In a hand-driven burette the piston is screwed onto its rod by hand and must not work loose, yet users have to get it off again without tools. Design the piece that locks the two: the upright rod is 15.5 mm in diameter with two flats 14.5 mm apart, and the piston's top face, our datum, has 16 holes, 1.6 mm wide and 2.6 mm deep, on a radius of 8.3 mm. A lug 16 mm wide crosses the rod 4.5 mm above that face, and an O-ring groove in the piston begins at 26 mm diameter. Drive forces of up to 366 N pass through the rod's shoulder, so the lock sees only the piston's loosening torque, on the dry side, in titrant vapour at 15 to 40 C. Make 10,000 a year.

A loose ring is enough, because nothing pushes it upward. Its bore copies the rod's flats with 0.125 mm of play at each, so it slides but can't turn. Two opposed pins, 1.4 mm thick and 1.9 mm long, drop into the piston's holes and tie piston to rod. The ring's own weight keeps them there.

Thickness decides whether it can be unlocked. At 2.2 mm the ring has 4.5 − 2.2 = 2.3 mm to rise under the lug. That is more than the pins' length, so a user lifts it with a fingertip and unscrews the piston. A ring 3 mm thick would have only 1.5 mm and would never let go.

The pins stand beside the flats, where the ring is widest, 1.9 mm. The outside is 18.6 mm, just enough to cover the pins and well clear of the O-ring.

The material is polypropylene. Acetal would slide better on the rod, but many titrants are mineral acids, and their vapour makes acetal brittle, thin pins first. Polypropylene withstands dilute acids and alkalis, slides well enough for a loose ring and is tough enough for pins that see only the loosening torque. The ring is injection moulded, parted at its underside.

The part in build123d (millimetres):

```python
"""Lock ring. Keyed on the rod's flats; its weight keeps its pins in the piston, which then can't unscrew."""

from math import radians, tan
from build123d import *

CUT, KEEP = Mode.SUBTRACT, Mode.INTERSECT
KEY_X = 8.3
KEY_D = 1.6
LOCK_RING_D = 18.6
ROD_BOSS = 15.5


def outline(points, plane=Plane.XY):
    """A face through (u, v) points; a third number rounds that corner."""
    face = Face(Wire.make_polygon([p[:2] for p in points]))
    for u, v, r in (p for p in points if len(p) > 2):
        face = face.fillet_2d(r, [face.vertices().sort_by_distance((u, v))[0]])
    return plane * face


def turned(*points, on=Plane.XY):
    """The (radius, height) outline, revolved about the plane's normal."""
    return on * Solid.revolve(outline(points, Plane.XZ), 360, Axis.Z)


def post(d, start, end, on=Plane.XY, draft=0):
    """A round post along the plane's normal, d at its start and narrowing by its draft."""
    return turned((0, start), (d / 2, start), (d / 2 - abs(end - start) * tan(radians(draft)), end), (0, end), on=on)


with BuildPart() as part:
    with BuildSketch():
        Circle(ROD_BOSS / 2 + 0.15)
        Rectangle(ROD_BOSS - 0.75, 20, mode=KEEP)
    bore = extrude(amount=3, mode=Mode.PRIVATE)
    add(post(LOCK_RING_D, 0, 2.2))
    add(bore, mode=CUT)
    add([post(KEY_D - 0.2, 0, -1.9, Plane((x, 0, 0))) for x in (-KEY_X, KEY_X)])

result = part.part
```
